One screw per foot raises a corner of a vibration isolation table by 5 mm. A plastic dial is moulded round it, and fingers turn it with up to 660 N mm under 91 N. The setting must not creep. 8,000 a year.

Datum is the dial's upper face, up positive. A brass nut, M10 x 1.5 and 14 mm long, stands on that face when lowest and must stop 5 mm higher, against a DIN 6799 clip, size 6 (0.7 mm thick). The nut's cover leaves room up to +21.5.

The dial's hub is 21 mm across and reaches down to -4; keep at least 2 mm of plastic round the metal. Under it a fixed base plate, from -4.5 to -7, has an 8.3 mm hole that the screw must centre. A second clip keeps the plate on, with 0.3 mm of play. A rubber pad begins at -10; do not touch it.

Brass turns cleanly and runs well in the brass nut with grease. The whole screw comes from bar in one chucking.

The M10 x 1.5 thread has a lead angle of 3 degrees, far below its friction angle, so the load cannot turn it back. It runs from +3 to +18.5; below it is a relief, 8 mm across.

The head sits in the dial's hub: 16 mm across and 4 mm high, with 2.5 mm of plastic round it. Its rim is knurled for the torque, and a groove 1.5 mm wide and 0.75 mm deep fills with plastic and carries the 91 N.

Below the head an 8 mm journal runs in the 8.3 mm hole. The clip grooves are 6 mm across and 0.75 mm wide. The upper one starts at +19, where the nut's top arrives after 5 mm. The lower one starts at -8, which puts the clip's top at -7.3 and gives the 0.3 mm of play. The ends reach +20.95 and -9.2, clear of cover and pad.

The part in FreeCAD (millimetres):

```python
"""Levelling screw. Journal, knurled head, thread and stop stem; the head's top is at z = 0."""

import FreeCAD as App
import Part
from FreeCAD import Vector

DIAL_H = 6.5
DIAL_GAP = 0.5
THREAD = 10
LIFT = 5
HEAD_D, HEAD_H, STEM_D, RELIEF_L, STUB_L, BREAK = 16, 4, 8, 3, 1.2, 0.3
INSERT_L = 14
KEY_W, KEY_DEPTH = 1.5, 0.75  # groove that the plastic fills
CLIP_T = 0.7
GROOVE_D = 6
GROOVE_W = 0.75
END_PLAY = 0.3
CLIP_LOW = -DIAL_H - DIAL_GAP - END_PLAY - CLIP_T
CLIP_HIGH = INSERT_L + LIFT
SCREW_BOTTOM, SCREW_TOP = CLIP_LOW - STUB_L, CLIP_HIGH + GROOVE_W + STUB_L
THREAD_TOP = CLIP_HIGH - 0.5

key_low = -(HEAD_H + KEY_W) / 2
key_r = HEAD_D / 2 - KEY_DEPTH

# half section as (radius, z), from the bottom up
profile = [
    (0, SCREW_BOTTOM),
    (STEM_D / 2 - BREAK, SCREW_BOTTOM),
    (STEM_D / 2, SCREW_BOTTOM + BREAK),
    # lower clip groove
    (STEM_D / 2, CLIP_LOW),
    (GROOVE_D / 2, CLIP_LOW),
    (GROOVE_D / 2, CLIP_LOW + GROOVE_W),
    (STEM_D / 2, CLIP_LOW + GROOVE_W),
    # head
    (STEM_D / 2, -HEAD_H),
    (HEAD_D / 2, -HEAD_H),
    (HEAD_D / 2, key_low),
    (key_r, key_low),
    (key_r, key_low + KEY_W),
    (HEAD_D / 2, key_low + KEY_W),
    (HEAD_D / 2, 0),
    (STEM_D / 2, 0),
    # thread
    (STEM_D / 2, RELIEF_L),
    (THREAD / 2, RELIEF_L),
    (THREAD / 2, THREAD_TOP - (THREAD - STEM_D) / 2),
    (STEM_D / 2, THREAD_TOP),
    # upper clip groove
    (STEM_D / 2, CLIP_HIGH),
    (GROOVE_D / 2, CLIP_HIGH),
    (GROOVE_D / 2, CLIP_HIGH + GROOVE_W),
    (STEM_D / 2, CLIP_HIGH + GROOVE_W),
    (STEM_D / 2, SCREW_TOP - BREAK),
    (STEM_D / 2 - BREAK, SCREW_TOP),
    (0, SCREW_TOP),
]
points = [Vector(r, 0, z) for r, z in profile]
section = Part.Face(Part.makePolygon(points + [points[0]]))
screw = section.revolve(Vector(0, 0, 0), Vector(0, 0, 1), 360)

result = screw
Part.show(result)
```
